Design the foot that ties a robot's pedestal cover to its steel base plate. The cover's 3 mm flank leans inward by 3° as it rises, and an M4 x 10 screw comes through it from outside, 20 mm above the plate. The plate offers two M4 threads, 14 mm apart, 16 mm inboard of the line where the flank's inner face meets it. The foot is screwed down first, from above, and the cover then slides against it. Someone may pull on the cover with 100 N. The same foot should serve both flanks; 200 are used a year, indoors.

An L-shaped block does the job: a 6 mm sole for the two plate screws and an upright against the flank. The upright's outer face leans 3°, so the cover lies flat on it. The shape is the same on both sides of its middle, so one foot fits either flank.

It is sintered in PA12. At 200 a year that needs no mould, and the slanted face costs nothing extra.

The upright is 28 mm high and 24 mm long. A blind 5 mm hole, 9 mm deep and square to the slanted face, takes a melted-in M4 insert, with about 2 mm of plastic left behind it. A 100 N pull, 20 mm up, loads the two plate screws with 100 × 20 / 16 = 125 N together. They stand 4 mm from the upright, so the 24 x 6 mm sole sees about 3.5 MPa.

CAD program (FreeCAD, mm):

```python
"""Pedestal foot. Screwed down on the plate; the flank is screwed to it from outside"""

import math
import FreeCAD as App
import Part
from FreeCAD import Vector

PEDESTAL_TAPER = 3
FOOT_SCREWS = [(-16, -7), (-16, 7)]
FOOT_INSERT_Z = 20
FOOT_T = 6
METRIC = {2: (0.4, 2.4, 3.8, 1.5), 2.5: (0.45, 2.9, 4.5, 2), 3: (0.5, 3.4, 5.5, 2.5), 4: (0.7, 4.5, 7, 3), 6: (1, 6.6, 10, 5), 8: (1.25, 9, 13, 6), 10: (1.5, 11, 16, 8), 12: (1.75, 13.5, 18, 10)}


def polar(radius, angle, z=0):
    return Vector(radius * math.cos(math.radians(angle)), radius * math.sin(math.radians(angle)), z)


def clear(m):
    return METRIC[m][1]


def bored(diameter, depth):
    return Part.makeCylinder(diameter / 2, depth, Vector(0, 0, 0), Vector(0, 0, -1))


FOOT_INSERT = (App.Placement(Vector(0, 0, 0), App.Rotation(Vector(0, 1, 0), -PEDESTAL_TAPER))
               * App.Placement(Vector(0, 0, FOOT_INSERT_Z), App.Rotation(Vector(0, 1, 0), 90)))

top = polar(FOOT_INSERT_Z + 8, 90 + PEDESTAL_TAPER)
profile = [(0, 0), (top.x, top.y), (-12, top.y), (-12, FOOT_T), (-21, FOOT_T), (-21, 0), (0, 0)]
wire = Part.makePolygon([Vector(x, -12, z) for x, z in profile])
foot = Part.Face(wire).extrude(Vector(0, 24, 0))

holes = [Part.makeCylinder(clear(4) / 2, FOOT_T + 2, Vector(x, y, -1)) for x, y in FOOT_SCREWS]
holes.append(bored(5, 9).transformed(FOOT_INSERT.toMatrix()))
foot = foot.cut(holes)

result = foot
Part.show(result)
```
